- Job: end stop for a robot's turning column. A striker under the column tips this loose part from one buffer over to the other, so the column can turn a little more than 180° each way.
- Datum: the centre of a fixed horizontal pin, 20 mm across, in a fork with a 27 mm gap. There is 27 mm of room below the pin's centre.
- Buffers: 44 mm across, one each side, centred 195 mm above the datum, with upright faces 109 mm from the middle plane.
- Striker: 60 mm wide, underside 238 mm above the datum. At the stop its upright face is 68 mm past the middle plane, on the side of the loaded buffer.
- The column's table passes 280 mm above the datum.
- Load: 30 kN from the striker, either way.
- Dry, inside a closed drum; 600 a year.

The part is a flat, symmetrical lever, so one laser-cut outline in 25 mm S355 serves both directions. The plate leaves 1 mm each side in the fork, and the drilled 20.2 mm eye swings freely on the pin.

Leaning 21° to either side, the lever must meet striker and buffer squarely. So the head flares and the flank below the neck widens, each at 21° to the lever's axis. At the stop both faces stand upright. The head's corners swing at about 275 mm and clear the table.

The striker pushes about 253 mm above the pin and the buffer holds at 195 mm. That bends the lever with 30,000 × 58 = 1.74 kN m. It is 65 mm wide there, so the stress is 1,740,000 / (25 × 65² / 6) = 99 MPa, well inside S355. An impact at full speed adds to this and needs a test.

The model, in build123d:

```python
"""Trailing stop, lying flat: Z is the pin's axis, with one face of the plate at 0, and X runs from the pin up the lever to its head."""

import math
from dataclasses import dataclass
from build123d import *

PITCH = {3: 0.5, 4: 0.7, 5: 0.8, 6: 1, 8: 1.25, 10: 1.5, 12: 1.75, 16: 2, 20: 2.5, 24: 3}
STOP_SWING = 21
STOP_T = 25
STOP_NECK = (248, 22)
STOP_PIN_D = 20
WAYS = {"+X": Vector(1, 0, 0), "-X": Vector(-1, 0, 0), "+Y": Vector(0, 1, 0), "-Y": Vector(0, -1, 0), "+Z": Vector(0, 0, 1), "-Z": Vector(0, 0, -1)}
CENTRE = (0, 0)
CUT = Mode.SUBTRACT


def spot(axis, level, at=CENTRE):
    """The point at that level along the axis; at holds its other two coordinates, in the order x, y, z."""
    u, v = at[:2]
    return Vector({"X": (level, u, v), "Y": (u, level, v), "Z": (u, v, level)}[axis[-1]])


def place(side, level, at=CENTRE, turn=0):
    """A frame on a face, with its z pointing to that side."""
    return Location(Plane(spot(side, level, at), (0, 1, 0) if side[-1] == "X" else (1, 0, 0), WAYS[side])) * Rot(0, 0, turn)


def polar(radius, angle, centre=CENTRE):
    return centre[0] + radius * math.cos(math.radians(angle)), centre[1] + radius * math.sin(math.radians(angle))


def mirrored(half):
    """A whole outline from the half on one side of its first axis."""
    return [*half, *((p[0], -p[1], *p[2:]) for p in reversed(half) if p[1])]


FLOOR = Location()


def rounded(corners, inset=0):
    """For each corner (u, v, radius) of a polygon drawn in by inset: the corner itself, or the start, middle and end of its arc."""
    points = [Vector(c[0], c[1]) for c in corners]
    hand = math.copysign(1, sum(a.cross(b).Z for a, b in zip(points, points[1:] + points[:1])))
    runs = []
    for k, corner in enumerate(corners):
        come, go = (points[k] - points[k - 1]).normalized(), (points[(k + 1) % len(points)] - points[k]).normalized()
        bend = math.atan2(come.cross(go).Z, come.dot(go))
        tip = points[k] + Vector(-(come + go).Y, (come + go).X).normalized() * (hand * inset / math.cos(bend / 2))
        if len(corner) > 2 and corner[2]:
            radius = max(corner[2] - inset * hand * math.copysign(1, bend), min(corner[2], 3))
            reach = radius * math.tan(abs(bend) / 2)
            runs.append([tip - come * reach, tip + (go - come).normalized() * (radius / math.cos(bend / 2) - radius), tip + go * reach])
        else:
            runs.append([tip])
    return [[(p.X, p.Y) for p in run] for run in runs]


def face_of(runs, axis="Z", level=0):
    """The face inside points and three-point arcs, which straight lines join."""
    runs, edges = [[spot(axis, level, p) for p in run] for run in runs], []
    for run, following in zip(runs, runs[1:] + runs[:1]):
        if len(run) == 3:
            edges.append(Edge.make_three_point_arc(*run))
        if (following[0] - run[-1]).length > 1e-6:
            edges.append(Edge.make_line(run[-1], following[0]))
    return Face(Wire(edges))


def sketch(axis, level, corners, inset=0):
    return face_of(rounded(corners, inset), axis, level)


def prism(axis, corners, start, end, mode=Mode.ADD, inset=0):
    extrude(sketch(axis, start, corners, inset), end - start, WAYS["+" + axis], mode=mode)


@dataclass
class Holes:
    """Holes that enter a face from one side. sink: diameter and height of a counterbore or spot face above the level."""
    name: str
    side: str
    level: float
    at: list
    d: float
    depth: float
    kind: str = "drill"  # or "tap" or "ream"
    through: bool = False
    sink: tuple = ()
    fine: float = 0  # pitch, if not coarse
    point: float = 140  # the drill's angle
    tilt: float = 0  # turned about Y
    swing: float = 0  # turned about Z

    @property
    def pitch(self):
        return self.fine or PITCH[self.d]

    @property
    def drill(self):
        """Diameter of the drill, and the depth that its lips reach."""
        if self.kind == "tap":
            return round(self.d - self.pitch, 1), self.depth + 3 * self.pitch
        return (self.d - 0.2, self.depth + 2) if self.kind == "ream" else (self.d, self.depth + self.through)

    def places(self):
        return [Rot(0, self.tilt, self.swing) * place(self.side, self.level, at) for at in self.at]

    def tools(self):
        drill, deep = self.drill
        top = [(0, self.sink[1]), (self.sink[0] / 2, self.sink[1]), (self.sink[0] / 2, 0), (self.d / 2, 0)] if self.sink else [(0, 0.5), (self.d / 2, 0.5)]
        step = [] if self.through or self.kind == "drill" else [(drill / 2, -self.depth), (drill / 2, -deep)]
        tip = -self.depth if self.through else -deep - drill / 2 / math.tan(math.radians(self.point / 2))
        hole = Solid.revolve(sketch("Y", 0, [*top, (self.d / 2, -self.depth), *step, (0, tip)]), 360, Axis.Z)
        return [at * hole for at in self.places()]

    def threads(self):
        return [thread(False, self.d, self.pitch, 0, -self.depth, at) for at in self.places() if self.kind == "tap"]


def thread(male, d, pitch, start, end, frame=FLOOR):
    return {"male": male, "d": d, "pitch": pitch, "from": list((frame * Pos(0, 0, start)).position), "to": list((frame * Pos(0, 0, end)).position)}


def machine(*features):
    add([tool for feature in features for tool in feature.tools()], mode=CUT)


STOP_LEVER = mirrored([(*polar(28, STOP_SWING, STOP_NECK), 3), (*STOP_NECK, 8), (*polar(58, 180 - STOP_SWING, STOP_NECK), 10), (-22, 22, 21)])
STOP_EYE = Holes("pivot", "+Z", STOP_T, [CENTRE], STOP_PIN_D + 0.2, STOP_T, through=True)

with BuildPart() as lever:
    prism("Z", STOP_LEVER, 0, STOP_T)
    machine(STOP_EYE)

result = lever.part
```
